In a walking exoskeleton each leg disc must stop at 32 degrees back, yet swing on for packing while a thumb presses this catch. Origin: hip axis; x outward through the catch's spring, y toward its stopping end; mm.

- Pivot: 2.5 pin at radius 39.9, 9° from x.
- Slot in the disc's rim, 4.2 wide; disc radius 42.5. Floor at x 38.4 below the thumb's end, ledge at x 32.5 up to y 30. Between them it is open inward from y 2.3 to 23.4.
- Spring, 3.5 outside and 4.6 long, pushes outward from the floor at y 0.
- Fixed stop between radii 30.5 and 37. At contact its face lies parallel to the radius at 25°, 4.5 beyond it.
- Hold 40 N m, and don't release under load. Pressed, clear the stop; swinging back, reset unaided.
- Rain and sweat. 10,000 a year, half for mirror-image right hips.

At about 34 mm from the axis the stop pushes with 40 / 0.0343 = 1,166 N on a part 4 mm thick. That asks for hardened steel, and sweat asks for a stainless one. Stainless 420 at 45 HRC does both. Metal injection moulding gives the small curved profile in one step.

It is a rocker. The push passes 4 mm inside the pin, so it presses the nose inward, where a lip rests on the ledge. Load therefore locks it. A pad at x 44 stands 1.5 mm above the rim, enough for a thumb. Pressed, the rocker turns 17 degrees and the nose rises to radius 37.4, just clear of the stop.

The pin's bore is 2.6 mm in an eye with 1 mm walls. Between eye and nose, pockets on both faces leave a 1 mm web and rim, which keeps the walls even for sintering. Both faces are alike, so turned over it fits the right hip.

CAD program (build123d, mm):

```python
"""Stop pawl. A rocker whose nose stands in the stop block's way, and which the block's push draws further in. Pressing its tail lifts the nose;
on the way back from packing it rides over the block and drops in by itself. Turned over, it serves the right hip"""

import math
from build123d import *

STOP_LUG = (32.8, 9)
DISC_R = 42.5
PAWL_T, PAWL_WALL, PAWL_CORNER_R, PAWL_PLAY, PAWL_LIFT = 4, 1, 0.5, 0.1, 17  # its underside is level with the stop blocks' ends; pressed, it turns so far
PAWL_PIVOT, PAWL_EYE_R = (39.9, 9), 2.3  # radius, direction
PAWL_PIN = (2.5, 8)
PAWL_NOSE, PAWL_LIP_Y, PAWL_TAIL = (32.2, 25), 25.8, (44, -3.3, 2.7)  # from this radius, in this direction; the lip's end; the thumb's pad: height, from, to
PAWL_BAND_R = 37.6
PAWL_FLOOR = 38.4
PAWL_LEDGE = 32.5
PAWL_SPRING = (3.5, 0.3, 4.6)
LEAD_IN = 0.3


def sin(a):
    return math.sin(math.radians(a))


def cos(a):
    return math.cos(math.radians(a))


def tan(a):
    return math.tan(math.radians(a))


def polar(r, a):
    return r * cos(a), r * sin(a)


def outline(corners):
    """A face through corners (x, y) or (x, y, radius)."""
    points, ends, edges = [Vector(c[0], c[1]) for c in corners], [], []
    for k, c in enumerate(corners):
        p, r = points[k], c[2] if len(c) > 2 else 0
        a, b = (points[k - 1] - p).normalized(), (points[(k + 1) % len(points)] - p).normalized()
        half = a.get_angle(b) / 2
        ends.append((p + a * r / tan(half), p + (a + b).normalized() * (r / sin(half) - r), p + b * r / tan(half)) if r else (p, None, p))
    for k, (first, middle, last) in enumerate(ends):
        if middle is not None:
            edges.append(Edge.make_three_point_arc(first, middle, last))
        edges.append(Edge.make_line(last, ends[(k + 1) % len(ends)][0]))
    face = Face(Wire(edges))
    return face if face.normal_at().Z > 0 else -face


def oblong(w, h, r=0, x=0, y=0):
    return [(x + i * w / 2, y + j * h / 2, r) for i, j in ((-1, -1), (1, -1), (1, 1), (-1, 1))]


def prism(corners, z0, z1, taper=0, on=Plane.XY):
    """An outline drawn from z0 to z1, narrowing by taper degrees."""
    face = corners if isinstance(corners, Face) else outline(corners)
    with BuildPart() as part:
        extrude(on.offset(z0) * face, amount=abs(z1 - z0), dir=on.z_dir * math.copysign(1, z1 - z0), taper=taper)
    return part.part.solid()


def post(at, d, z0, z1, draft=0, on=Plane.XY):
    """A round of diameter d at z0 that widens by draft degrees toward z1."""
    plane = Plane(on.from_local_coords((*at, z0)), z_dir=on.z_dir * math.copysign(1, z1 - z0))
    h = abs(z1 - z0)
    return Solid.make_cone(d / 2, d / 2 + h * tan(draft), h, plane) if draft else Solid.make_cylinder(d / 2, h, plane)


def lead_in(at, d, z, way, on=Plane.XY):
    """The chamfer of a bore that starts at z and runs up (1) or down (-1)."""
    return post(at, d + 2 * LEAD_IN, z, z + way * 2 * LEAD_IN, -45, on)


PAWL_AXLE = polar(*PAWL_PIVOT)
PAWL_SLOT_W = PAWL_T + 2 * PAWL_PLAY
PAWL_SEAT = PAWL_FLOOR + PAWL_SPRING[2]
PAWL_BACK_R = PAWL_PIVOT[0] + PAWL_EYE_R

axle, bore, (pad, pad_from, pad_to) = Vector(*PAWL_AXLE), PAWL_PIN[0] + PAWL_PLAY, PAWL_TAIL
at_rest = lambda x, y: axle + (Vector(x, y) - axle).rotate(Axis.Z, PAWL_LIFT)  # a point of the pressed pawl
on_nose = lambda x: Vector(x, STOP_LUG[1] / 2).rotate(Axis.Z, PAWL_NOSE[1])
tip, root = on_nose(PAWL_NOSE[0]), on_nose((PAWL_LEDGE + STOP_LUG[1] / 2 * sin(PAWL_NOSE[1])) / cos(PAWL_NOSE[1]))
heel, belly = at_rest(PAWL_FLOOR, axle.Y), at_rest(*polar(PAWL_PIVOT[0] - PAWL_EYE_R, PAWL_PIVOT[1]))
toe = (heel.X + (heel.Y - pad_from) * tan(PAWL_LIFT), pad_from)
back, lip = polar(PAWL_BACK_R, PAWL_PIVOT[1]), (math.sqrt(PAWL_BACK_R ** 2 - PAWL_LIP_Y ** 2), PAWL_LIP_Y)
with BuildPart() as part:
    with BuildSketch() as profile:
        with BuildLine():
            Polyline(belly, heel, toe, (pad, pad_from), (pad, pad_to), back)
            RadiusArc(back, lip, -PAWL_BACK_R)
            Polyline(lip, (PAWL_LEDGE, PAWL_LIP_Y), root, tip)
            RadiusArc(tip, belly, PAWL_BAND_R)
        make_face()
        fillet([profile.vertices().sort_by_distance(p)[0] for p in (tip, root, lip, (pad, pad_from), (pad, pad_to))], PAWL_CORNER_R)
        with Locations(axle):
            Circle(PAWL_EYE_R)
        add(outline(oblong(PAWL_SPRING[2], PAWL_SLOT_W, PAWL_CORNER_R, (PAWL_FLOOR + PAWL_SEAT) / 2)), mode=Mode.SUBTRACT)
    extrude(amount=PAWL_T / 2, both=True)
    with BuildSketch(mode=Mode.PRIVATE) as pocket:
        add(profile.sketch & outline(oblong(2 * DISC_R, PAWL_LIP_Y, 0, DISC_R, axle.Y + PAWL_EYE_R - PAWL_WALL / 2 + PAWL_LIP_Y / 2)))
        offset(amount=-PAWL_WALL - PAWL_CORNER_R)
        offset(amount=PAWL_CORNER_R)
    add([prism(pocket.face(), k * PAWL_WALL / 2, k * PAWL_T) for k in (-1, 1)], mode=Mode.SUBTRACT)
    add([post(PAWL_AXLE, bore, -PAWL_T, PAWL_T), *(lead_in(PAWL_AXLE, bore, k * PAWL_T / 2, -k) for k in (-1, 1))], mode=Mode.SUBTRACT)

result = part.part
```
